A robotic hand's thumb swings on an upright spigot. Your part holds the spigot's upper end to the palm frame and carries the pin that stops the swing.

Measure from the spigot's axis, and from the top of the thumb's bracket, which turns just below. The spigot's end runs in a bought bush, 4 mm bore, 8 mm outside, 4 mm long. The frame offers a slot 14 mm wide and 2 mm deep whose floor stands 11.5 mm from the axis and whose ledge is 0.1 mm above the bracket. Two 2.2 mm holes pass through the frame there, 9 mm apart and 2.6 mm above the bracket. A 2 mm dowel must reach 1.9 mm down into the bracket's track, 6.3 mm from the axis on the frame's side.

The thumb pushes the spigot sideways with about 50 N, and the swing drive stalls at 1 N m. Finger blocks begin 8.5 mm above the bracket. 120 a year.

At the stop, 1 N m over 6.3 mm is 160 N on a 2 mm dowel, so its hole needs strong metal and some length. I mill the flange from 7075, 5 mm thick, and leave it bright.

In plan it is a 17 mm disc round the bush with a straight arm to the frame. The disc leaves 4.5 mm of metal round the 8 mm reamed seat, of which 1.3 mm lies between the seat and the dowel's hole. The arm is 13.96 mm wide, so the 14 mm slot takes the side push. It is too shallow for the twist: with 0.04 mm of play over 2 mm of depth, the arm could turn by about 1° before the slot's sides held it. The screws hold the twist, by keeping the arm's end flat on the slot's floor. The stall's 1 N m and the thumb's 50 N at 11.5 mm make 1.6 N m at the most. The arm would pry about its edge, 11.5 mm from the farther screw, which puts about 140 N on that screw if it holds alone. A stainless M2 screw bears over 400 N.

Seat and dowel hole are both reamed from below in one set-up, which keeps the stop's radius true to the swing axis. The dowel hole is 1.98 mm for a press fit.

Two M2 threads, 4 mm deep, enter the arm's end at mid-height. At 9 mm apart they stay clear of the dowel.

The model, in OpenSCAD:

```openscad
/* Swing flange, placed as in the hand: the spigot's axis stands at X 3.5, Y 22, the top of the thumb's bracket is at Z 133.5, and the frame lies toward +X. */

$fn = 96;

DOWEL_D = 2;
SWING_X = 3.5;
SWING_Y = 22;
LEAD_IN = 0.3;
PIN_PRESS = 0.02;
RUN = 0.04;
FLANGE_D = 17;
FLANGE_Z = 133.6;
FLANGE_TOP = 138.6;
FLANGE_ARM_W = 14;
FLANGE_SCREW_PITCH = 9;
FLANGE_SCREW_D = 2;
FLANGE_SCREW_DEPTH = 4;
FLANGE_LET_IN = 2;
SWING_STOP_R = 6.3;
UPPER_BUSH_D = 8;
WEB_X = 13;
PITCH = 0.4;
eps = 0.01;

FLANGE_SCREW_Z = (FLANGE_Z + FLANGE_TOP) / 2;
FLANGE_END = WEB_X + FLANGE_LET_IN;

// A reamed through hole with a 45 degree lead-in at its lower end.
module reamed_hole(d, depth) {
    sink = d + 2 * LEAD_IN;
    translate([0, 0, -eps])
        cylinder(d = d, h = depth + 2 * eps);
    translate([0, 0, -eps])
        cylinder(r1 = sink / 2 + eps, r2 = 0, h = sink / 2 + eps);
}

// A blind tapped hole, with the drill's full depth and point under the tap.
module tapped_hole(d, depth) {
    drill = d - PITCH;
    deep = depth + 2 * PITCH;
    rotate_extrude()
        polygon([
            [0, -eps],
            [d / 2, -eps],
            [d / 2, depth],
            [drill / 2, depth],
            [drill / 2, deep],
            [0, deep + 0.3 * drill]
        ]);
}

module flange() {
    difference() {
        translate([SWING_X, SWING_Y, FLANGE_Z])
            linear_extrude(FLANGE_TOP - FLANGE_Z) {
                circle(d = FLANGE_D);
                translate([0, -(FLANGE_ARM_W - RUN) / 2])
                    square([FLANGE_END - SWING_X, FLANGE_ARM_W - RUN]);
            }

        // Upper bush seat
        translate([SWING_X, SWING_Y, FLANGE_Z])
            reamed_hole(UPPER_BUSH_D, FLANGE_TOP - FLANGE_Z);

        // Swing stop hole
        translate([SWING_X + SWING_STOP_R, SWING_Y, FLANGE_Z])
            difference() {
                union() {
                    translate([0, 0, -eps])
                        cylinder(d = DOWEL_D - PIN_PRESS, h = FLANGE_TOP - FLANGE_Z + 2 * eps);
                    translate([0, 0, -eps])
                        cylinder(r1 = DOWEL_D / 2 + LEAD_IN + eps, r2 = 0, h = DOWEL_D / 2 + LEAD_IN + eps);
                }
            }

        // Flange screws
        for (s = [1, -1])
            translate([FLANGE_END, SWING_Y + s * FLANGE_SCREW_PITCH / 2, FLANGE_SCREW_Z])
                rotate([0, -90, 0])
                    tapped_hole(FLANGE_SCREW_D, FLANGE_SCREW_DEPTH);
    }
}

flange();
```
